- Job: keeps rain and hose water out of a robotic mower's chassis, between a plastic tub and its screwed lid.
- Groove in the tub's rim: it follows a line through (219, -172), (219, 120), (249, 240), (249, 550) and (219, 580) mm, mirrored in x. Outward corners have R 6 on this line; the inward one at (219, 120) is sharp.
- At its mouth the groove reaches from 1.0 mm inside this line to 4.4 mm outside it. It is 2.9 mm deep, and 0.1 mm narrower on each side at its floor, whose edges have R 1.
- The lid is flat there and closes on the rim. Eighteen screws pull it down, 15 mm outside the line.
- The lid comes off for service, and must not bow between screws.
- Outdoors, wet, all season.
- 1,500 a year.

The seal must fill a groove about 2.4 m round without pushing the lid up between its screws. A solid rubber cord would press too hard for that, so I use soft closed-cell foam.

It is cut from sheet as one ring on a steel-rule die. A strip laid in the groove would be cheaper in material, but it has a joint, and a joint can leak.

The section is 5 mm wide and 4 mm high. The width leaves 0.1 mm a side just above the floor's rounded edges, so the ring drops in and stays put. The height is squeezed to 2.9 mm, which is 28 %. At about 0.25 N a millimetre the whole ring pushes with 600 N, or 34 N a screw.

The ring follows the groove's corners, with R 5.2 inside and R 10.2 outside at the outward ones, so it lies flat without being stretched.

The model, in build123d:

```python
"""Rim seal. Closed-cell foam in the tub's groove, squeezed by 28 % with about 0.25 N a millimetre"""

import math
from build123d import *

BODY_X, FRONT_X, REAR_Y, FRONT_Y = 219, 249, -172, 580
PLAN = [(BODY_X, REAR_Y), (BODY_X, 120), (FRONT_X, 240), (FRONT_X, FRONT_Y - 30), (BODY_X, FRONT_Y)]
PLAN_R = 6
SEAL_W = 5
SEAL_H = 4
SEAL_OUT = 1.7


def both(half):
    """A right half and its mirror image, counter-clockwise."""
    return [*half, *((-p[0], *p[1:]) for p in reversed(half))]


def grown(points, by):
    """A counter-clockwise outline moved outward."""
    out = []
    for a, b, c in zip([points[-1], *points], points, [*points[1:], points[0]]):
        m, n = (Vector(q[1] - p[1], p[0] - q[0]).normalized() for p, q in ((a, b), (b, c)))
        shift = (m + n) * (by / (1 + m.dot(n)))
        out.append((b[0] + shift.X, b[1] + shift.Y))
    return out


def outline(points, r=0.0, by=0.0, on=Plane.XY):
    """The sketch inside these corners, grown by "by". Outside corners take the radius r; a third number gives a corner its own."""
    spots, runs = [Vector(p) for p in grown(points, by)] if by else [Vector(p[0], p[1]) for p in points], []
    for p, a, b, c in zip(points, [spots[-1], *spots], spots, [*spots[1:], spots[0]]):
        u, v = (b - a).normalized(), (c - b).normalized()
        turn = u.cross(v).Z
        radius = p[2] if len(p) > 2 else r * (turn > 0)
        if radius:
            radius, half = radius + math.copysign(1, turn) * by, math.acos(u.dot(v)) / 2
            back = radius * math.tan(half)
            runs.append((b - u * back, b + (v - u).normalized() * radius * (1 / math.cos(half) - 1), b + v * back))
        else:
            runs.append((b,))
    edges = []
    for run, after in zip(runs, [*runs[1:], runs[0]]):
        edges += [Edge.make_three_point_arc(*run)] if len(run) > 1 else []
        edges += [Edge.make_line(run[-1], after[0])] if (run[-1] - after[0]).length > 1e-6 else []
    return on.from_local_coords(Face(Wire(edges)))


with BuildPart() as seal:
    extrude(outline(both(PLAN), PLAN_R, SEAL_OUT + SEAL_W / 2), SEAL_H, dir=(0, 0, 1))
    extrude(outline(both(PLAN), PLAN_R, SEAL_OUT - SEAL_W / 2), SEAL_H, dir=(0, 0, 1), mode=Mode.SUBTRACT)

result = seal.part
```
